In a drone motor a wave washer preloads the bearings, and this part passes its force to the upper one. Heights are from that bearing's top face.

- The bearing's inner ring runs from 6 to 8.2 mm across. Its fixed shield begins at 8.3 mm and is sunk by 0.3 mm. The fixed outer ring begins at 11 mm and is flush with the inner one.
- The shaft is 5.99 mm; inner ring and washer turn with it.
- The washer, 6.5 to 10.5 mm across, works at 0.5 mm high and presses with 6 to 18 N against a shaft collar at height 1.5.
- A fixed tube with a 12.98 mm bore surrounds the shaft up to height 1.
- Needed: 10,000 a year.

The washer is wider than the inner ring, so on its own it would overhang the fixed shield. A plain flat ring gives it a wider seat.

It is 10 mm across, enough to back nearly all of the washer, with 1.5 mm to the tube all round. On the bearing side it touches only the inner ring, because the shield lies 0.3 mm lower and the outer ring begins 0.5 mm outside the spacer's edge. The 1 mm thickness is what remains between bearing and collar once the washer has its 0.5 mm. A 6.05 mm bore slides on the shaft with 0.06 mm of play.

With 18 N at most, strength decides nothing. Brass C360 is drilled and parted from bar in one short cycle, and tumbling takes the burrs off.

CAD program (build123d, mm):

```python
"""Spacer."""

from build123d import *

SPACER_D, SPACER_BORE, SPACER_H = 10, 6.05, 1  # it rests on the inner ring alone, clear of the sunk shield
outer_d = SPACER_D
bore = SPACER_BORE
height = SPACER_H

with BuildPart() as part:
    with BuildSketch():
        Circle(outer_d / 2)
        Circle(bore / 2, mode=Mode.SUBTRACT)
    extrude(amount=height)

result = part.part
```
